Between an air drive and the table it swings we need a coupling piece that passes 3.8 N m both ways and lets the two axes lie up to 0.1 mm apart. It is fixed to the drive's shaft; the table's lever has a slot for it.

Measure from the shaft bearing's front face, positive toward the table. The bearing's inner ring ends at 11.5 mm diameter and its outer ring starts at 12 mm. The shaft is 8 mm and ends at 7.5 mm. A flat on it lies 3 mm from the axis. A 6 mm square bar, 21 mm long, with two 3.4 mm holes 14 mm apart, presses on this flat; its middle is at 3.5 mm.

The slot is 11 mm wide and 35 mm long with 3.5 mm corner radii. Its middle lies 2.8 mm from the axis, away from the flat. It runs from 2.5 to 8.5 mm, and its mouth is chamfered 0.5 mm. On the flat's side its wall is missing within 11 mm of the centre. Greased; 1,500 a year.

This is a sliding block with a clamp in it. It is 10.8 mm wide, so it has 0.2 mm of play in the slot, enough for 0.1 mm of offset either way. It is 27 mm long, just short of where the slot's corner radii begin.

With the axes offset, one end drives alone: 3.8 / 0.0125 ≈ 300 N. On the broken wall that end has about 2.5 × 4.3 mm to bear on, some 28 MPa, and it slides there. So I mill it from 420 stainless, harden it and grind the flanks.

The shaft lies in an 8.04 mm bore that is open toward the flat. Two M3 threads draw the bar onto the flat. The block's face stays 0.4 mm back from it, so the screws always pull on the shaft and the bar never meets the block.

A collar of 11 mm diameter, 0.5 mm high, rests on the bearing's inner ring only. The edges facing the table are chamfered 0.7 mm to find the slot.

The part in CadQuery (millimetres):

```python
"""Stopper guide. Sits on the front shaft end and slides in the lever's slot, so that the table's bearings alone set its runout.

z = 0 is the end toward the table, 8 mm from the bearing's front face, and z runs toward the bearing.
The shaft's axis is the z axis, and its flat is on the -x side.
"""

import math
import cadquery as cq

COUNTERSINK = 0.2
SLIP = 0.04
SMALL_M = 3
PITCH = {2: 0.4, 3: 0.5, 4: 0.7, 5: 0.8, 6: 1.0}  # ISO 261 coarse threads
DRILL_POINT = 140
SHAFT_D = 8
SHAFT_FLAT_X = -3
GUIDE_L = 27
GUIDE_T = 11
GUIDE_H = 7.5
GUIDE_LEAD = 0.7
GUIDE_PLAY = 0.2  # takes up the offset between shaft and table
GUIDE_COLLAR_D, GUIDE_COLLAR_H = 11, 0.5  # bears on the inner ring only
BAR_W = 6
CLAMP_SCREW_PITCH = 14
CLAMP_DEPTH = 7.5
CLAMP_GAP = 0.3  # from the shaft's flat to the slot's wall; half the play makes it 0.4 at the block, so that the screws draw the bar onto the flat
GUIDE_X = SHAFT_FLAT_X + CLAMP_GAP


def drill_depth(size, depth):
    """How deep the tap drill goes under a thread of that depth."""
    return depth + 2 * PITCH[size]


def point_length(diameter):
    return diameter / 2 / math.tan(math.radians(DRILL_POINT / 2))


def tapped_hole(size, depth):
    """A countersunk thread that runs down from its place and ends in the tap drill's point."""
    r, core, floor = size / 2, (size - PITCH[size]) / 2, drill_depth(size, depth)
    return (
        cq.Workplane("XZ")
        .polyline([
            (0, 0),
            (r + COUNTERSINK, 0),
            (r, -COUNTERSINK),
            (r, -depth),
            (core, -depth),
            (core, -floor),
            (0, -floor - point_length(2 * core)),
        ])
        .close()
        .revolve(360, (0, 0), (0, 1))
        .val()
    )


def plan(z, height):
    """The guide's outline with the shaft's slot, extruded up from z."""
    slot = (
        cq.Workplane("XY", origin=(-(SHAFT_D + SLIP) / 2, 0, z))
        .slot2D(2 * SHAFT_D + SLIP, SHAFT_D + SLIP)
        .extrude(height)
    )
    return (
        cq.Workplane("XY", origin=(GUIDE_X + GUIDE_T / 2, 0, z))
        .rect(GUIDE_T - GUIDE_PLAY, GUIDE_L)
        .extrude(height)
        .cut(slot)
    )


collar = plan(GUIDE_H, GUIDE_COLLAR_H).intersect(
    cq.Workplane("XY", origin=(0, 0, GUIDE_H)).circle(GUIDE_COLLAR_D / 2).extrude(GUIDE_COLLAR_H)
)

clamp_hole = tapped_hole(SMALL_M, CLAMP_DEPTH)
clamp_holes = (
    cq.Workplane(cq.Plane(
        origin=(GUIDE_X + GUIDE_PLAY / 2, 0, GUIDE_H - BAR_W / 2),
        xDir=(0, -1, 0),
        normal=(-1, 0, 0),
    ))
    .rarray(CLAMP_SCREW_PITCH, 1, 2, 1)
    .eachpoint(lambda loc: clamp_hole.moved(loc), True)
)

guide = (
    plan(0, GUIDE_H)
    .faces("<Z").edges().chamfer(GUIDE_LEAD)
    .union(collar)
    .cut(clamp_holes)
)

result = guide
```
